This lever holds up the top of a breaker's spring toggle. When its latch lets go, it swings forward and the toggle collapses. Positions are from its pivot, in mm: y toward the line end, z toward the front, latched.

- Pivot: a 4 mm pin that turns with the lever.
- Toggle: a 4 mm pin at (-19, 10), between two links 2.3 apart, pushes forward with up to 185 N at a lever of 16.5.
- Latch: a 1.5 thick steel plate, pivoted at (-51.5, -25), holds the lever at (-44, -5). The lever must push the freed latch aside, then keep it aside until reset.
- Stop: a 4 mm pin at (-3.5, 11), met after 13° of rise.
- Reset: a 3 mm pin moves from (-27.6, 17.9) to (-38.6, 13.3) and must drive the lever 1.5° past the latch.
- 10,000 operations, greased; 60,000 a year.

Four edges of this lever do work: the latch face, the arc behind it, the reset ramp and the stop. A flat blank gives all four in one stroke, so it is stamped from 2 mm 16MnCr5. That leaves 0.15 mm to each link. Case hardening gives the edges a wearing skin over a tough core, and the latch face is then ground.

The latch carries 185 x 16.5 / 44 = 69 N. Its face slopes 15°, so the push acts 12.4 mm from the latch's pivot against 17.4 mm for friction. The latch slips free at friction up to about 0.7, before its own pivot's drag; a flat face would stick above 0.37.

Behind the tip, a 14° arc about the pivot holds the latch aside through the 13° of rise.

The neck behind the head is 9.5 mm deep and sees under 40 MPa. The pivot hole is 3.97 mm, a press fit, and the toggle hole 4.15 mm, to turn freely.

CAD program (FreeCAD, mm):

```python
"""Cradle."""

import math

import FreeCAD as App
import Part
from FreeCAD import Vector

PLAY = 0.15
PRESS = 0.03
PIN_D = 3
SPACER_D = 4
CRADLE_T = 2
YOKE_PIVOT = Vector(79.5, 33, 0)
CRADLE_PIVOT = Vector(101, 45, 0)
KICKER = Vector(97.5, 56, 0)
LINK_PIN, CRADLE_TIP = Vector(-19, 10, 0), Vector(-45.5, -5.4, 0)  # on the cradle
RESET_PIN = Vector(-11, 28.5, 0)
HANDLE_TRIPPED = -9.5
HANDLE_RESET = 13
CRADLE_TRIPPED = -13
CRADLE_RESET = 1.5
LATCH_LAND = 1.9
LATCH_SLOPE = 15  # the cradle pushes the freed latch aside at a friction of up to 0.6


def turned(point, angle):
    return App.Rotation(Vector(0, 0, 1), angle).multVec(point)


def flank(start, end, pin_d, over):
    """Ends of the edge that lies to the left of a pin which slides from start to end."""
    way = (end - start).normalize()
    aside = turned(way, 90) * (pin_d / 2)
    return start + aside - way * over, end + aside + way * over


def fillet_polyline(points, radius):
    """Edges of an open polyline with rounded inner corners."""
    edges = []
    start = points[0]
    for before, corner, after in zip(points, points[1:], points[2:]):
        back = (before - corner).normalize()
        ahead = (after - corner).normalize()
        half = back.getAngle(ahead) / 2
        setback = radius / math.tan(half)
        inward = (back + ahead).normalize()
        arc_start = corner + back * setback
        arc_mid = corner + inward * (radius / math.sin(half) - radius)
        arc_end = corner + ahead * setback
        edges.append(Part.LineSegment(start, arc_start).toShape())
        edges.append(Part.Arc(arc_start, arc_mid, arc_end).toShape())
        start = arc_end
    edges.append(Part.LineSegment(start, points[-1]).toShape())
    return edges


# The reset pin rides on its ramp and turns it down under the latch; once freed, it rises to the kicker pin.
def on_cradle(point, angle):
    return turned(point - CRADLE_PIVOT, -angle)


ramp = flank(on_cradle(YOKE_PIVOT + turned(RESET_PIN, HANDLE_TRIPPED), CRADLE_TRIPPED),
             on_cradle(YOKE_PIVOT + turned(RESET_PIN, HANDLE_RESET), CRADLE_RESET), PIN_D, 3)
kicker = on_cradle(KICKER, CRADLE_TRIPPED)
stop = flank(kicker, kicker + turned(Vector(1, 0, 0), 140), SPACER_D, 7)
neck = CRADLE_TIP + turned(Vector(LATCH_LAND, 0, 0), LATCH_SLOPE)
heel = turned(CRADLE_TIP, 14)

outline = fillet_polyline([
    heel, Vector(-38, heel.y, 0), Vector(-33, -1, 0), Vector(-14, 1, 0), Vector(-3, -5, 0),
    Vector(5, -5, 0), Vector(5, 2, 0), *stop, Vector(-22, 15, 0), *ramp, neck], 1.5)
outline.append(Part.LineSegment(neck, CRADLE_TIP).toShape())  # latch face
outline.append(Part.Arc(CRADLE_TIP, turned(CRADLE_TIP, 7), heel).toShape())  # holds the latch aside until reset

cradle = Part.Face(Part.Wire(outline)).extrude(Vector(0, 0, CRADLE_T))
cradle = cradle.cut(Part.makeCylinder((SPACER_D - PRESS) / 2, CRADLE_T))
cradle = cradle.cut(Part.makeCylinder((SPACER_D + PLAY) / 2, CRADLE_T, LINK_PIN))

# Stand the profile up in the YZ plane, centred on it
cradle.Placement = App.Placement(Vector(-CRADLE_T / 2, 0, 0), App.Rotation(Vector(1, 1, 1), 120))

result = cradle
Part.show(result)
```
